- Lies under the screw heads that clamp a thin gear cup to the output flange of a robot joint, and spreads their load.
- Datum: the inner face of the cup's boss, which the ring lies on.
- Six M2 cap screws on a 12.2 mm circle, heads 3.8 mm across and 2 mm high, each tightened to 1,350 N.
- Two 2 mm dowels on the same circle, each midway between two screws, stand 2 mm out of the face.
- From 16 mm outward the face runs on, flush, into a diaphragm 0.2 mm thick that flexes twice a turn of the motor. Nothing may touch it.
- An 8 mm tube passes through the middle and turns with the ring.
- The gear's cam spins 3.5 mm from the datum; the heads must stay clear of it.
- Greased. 1,500 a year.

The ring is flat, so it is laser-cut from strip. Each head presses on 7.4 mm², which is 1,350 / 7.4 = 180 MPa. Hard 301 spring strip takes that without denting, so the screws keep their tension.

The outside is 15.7 mm. A 16 mm ring just covers the heads (12.2 + 3.8) and stops where the diaphragm begins, but only while it lies dead centre. The holes let the ring shift 0.1 mm on the dowels, and a 16 mm edge then lies 0.1 mm over the diaphragm and rubs it. At 15.7 mm the edge reaches at worst 7.85 + 0.1 = 7.95 mm from the axis, 0.05 mm short of the diaphragm. The heads overhang by 0.15 mm, which costs them only about 2% of their seat. The 8.4 mm bore follows the heads' inner edges (12.2 - 3.8) and clears the tube by 0.2 mm.

At 1.2 mm thick, ring and heads end 3.2 mm from the datum, 0.3 mm short of the cam. All eight holes are 2.2 mm, for screws and dowels alike, with 0.8 mm of metal to the bore and 0.65 mm to the outside. The ring is tumbled after cutting, so that no burr marks the cup.

The part in build123d (millimetres):

```python
"""Clamp ring."""

import math
from build123d import *

M2 = dict(d=2.0, pitch=0.4, drill=1.6, clear=2.2, head=3.8, key=1.5)
DOWELS = 2
DOWEL_ANGLE = 90
CLAMP_RING_D = 15.7  # clear of the diaphragm, which begins at 16, even when the ring lies 0.1 off centre
CUP_PCD = 12.2
CUP_SCREWS = 6
CLAMP_RING_L = 1.2
SHAFT_BORE = 8.4


def polar(diameter, angle):
    return diameter / 2 * math.cos(math.radians(angle)), diameter / 2 * math.sin(math.radians(angle))


def ring_of(diameter, count, start=0):
    return [polar(diameter, start + 360 * k / count) for k in range(count)]


CUP_HOLES, CUP_DOWEL_HOLES = ring_of(CUP_PCD, CUP_SCREWS), ring_of(CUP_PCD, DOWELS, DOWEL_ANGLE)

with BuildPart() as ring:
    with BuildSketch():
        Circle(CLAMP_RING_D / 2)
        Circle(SHAFT_BORE / 2, mode=Mode.SUBTRACT)
        with Locations(*CUP_HOLES, *CUP_DOWEL_HOLES):
            Circle(M2["clear"] / 2, mode=Mode.SUBTRACT)
    extrude(amount=CLAMP_RING_L)

result = ring.part
```
